The robot's last axis ends in a reducer; its tool needs something to bolt to. Datum is the reducer's output face, looking down.

The reducer offers eight M12 threads on a circle of 100, the first at 22.5°, a 50 mm pilot standing 6 mm out, a 10 mm pin hole at 0° on the same circle, and an O-ring of about 65 mm in its face. Its grease can run out through the pilot's centre and must be drainable there. The tool's face lies 45 mm down. It uses eight M10 on a circle of 150, the first at 0°, and two 10 mm pins at 22.5° and 202.5°. The tool carries a ring of 190 bore round the space. Before the tool goes on, a zeroing gauge needs a 10 mm hole in the rim at 90°, 11 mm down.

Tool and load weigh 250 kg; the torque peaks at 1,400 N m. 200 a year.

Two bolt circles meet in one disc, 180 mm across, which fits inside the tool's ring with 5 mm to spare all round, and 45 mm thick.

The M12 heads must not stand in the tool's way, so they sink 14 mm into the lower face, with 31 mm of steel left under them. Eight such screws at about 70 kN each, with friction of 0.15 on a 50 mm radius, carry 4,200 N m, three times the peak. The tool's M10 threads are 22.5 mm deep.

The recess for the pilot is 12 mm deep, so 6 mm remain below the pilot as a sump. An M10 drain leads from it into a pocket that hides the plug.

C45 holds threads through many tool changes. The disc is turned, so pilot and faces run true, then drilled, tapped and reamed, and blackened, since paint would spoil the faces.

CAD program (CadQuery, mm):

```python
"""Tool flange. Z points up from the tool's face at z = 0; the reducer's output face lies at z = 45."""

import cadquery as cq

PITCH = {10: 1.5}
TAP_DRILL = {10: 8.5}
REAM_DRILL = {10: 9.9}
CLEARANCE = {12: 13.5}


def turned(points):
    """A round cutter from its half section (r, z), with its mouth at z = 0 and its tip up."""
    return cq.Workplane("XZ").polyline(points).close().revolve(360, (0, 0), (0, 1))


def tapped(thread, depth):
    """A blind hole is drilled deeper than it is tapped or reamed."""
    r, drill_depth = TAP_DRILL[thread] / 2, depth + 2 * PITCH[thread]
    return turned([(0, 0), (thread / 2, 0), (thread / 2, depth), (r, depth), (r, drill_depth), (0, drill_depth + 0.6 * r)])


def reamed(d, depth, through=False):
    mouth = [(0, 0), (d / 2 + 0.5, 0), (d / 2, 0.5)]
    if through:
        return turned(mouth + [(d / 2, depth), (0, depth)])
    r, drill_depth = REAM_DRILL[d] / 2, depth + 0.6
    step = drill_depth - 0.02
    return turned(mouth + [(d / 2, step), (r, step), (r, drill_depth), (0, drill_depth + 0.6 * r)])


def circle_of(cutter, count, pcd, start=0):
    tool = cutter.val()
    return cq.Workplane("XY").polarArray(pcd / 2, start, 360, count).eachpoint(lambda at: tool.moved(at))


WRIST_PILOT = 50
TOOL_FLANGE_D, TOOL_FLANGE_H = 180, 45

piece = (
    cq.Workplane("XY")
    .circle(TOOL_FLANGE_D / 2)
    .extrude(TOOL_FLANGE_H)
    .faces(">Z")
    .workplane()
    .circle(WRIST_PILOT / 2)
    .cutBlind(-12)
    .faces("<Z or >Z")
    .edges()
    .chamfer(1)
)

# wrist carrier screws and dowel
carrier_screws = cq.Workplane("XY").polarArray(100 / 2, 22.5, 360, 8)
piece = (
    piece.cut(carrier_screws.circle(20 / 2).extrude(14))
    .cut(carrier_screws.circle(CLEARANCE[12] / 2).extrude(TOOL_FLANGE_H))
    .cut(reamed(10, TOOL_FLANGE_H, True).translate((100 / 2, 0, 0)))
)

# tool screws and dowels
piece = piece.cut(circle_of(tapped(10, 22.5), 8, 150)).cut(circle_of(reamed(10, 12), 2, 150, 22.5))

# drain, at the lowest point of the wrist's grease room
piece = (
    piece.cut(cq.Workplane("XY").circle(26 / 2).extrude(14))
    .cut(cq.Workplane("XY").circle(10 / 2).extrude(TOOL_FLANGE_H))
)

# zero mark's pin hole in the rim
flange_zero = reamed(10, 15).rotate((0, 0, 0), (1, 0, 0), 90).translate((0, TOOL_FLANGE_D / 2, 34))
result = piece.cut(flange_zero)
```
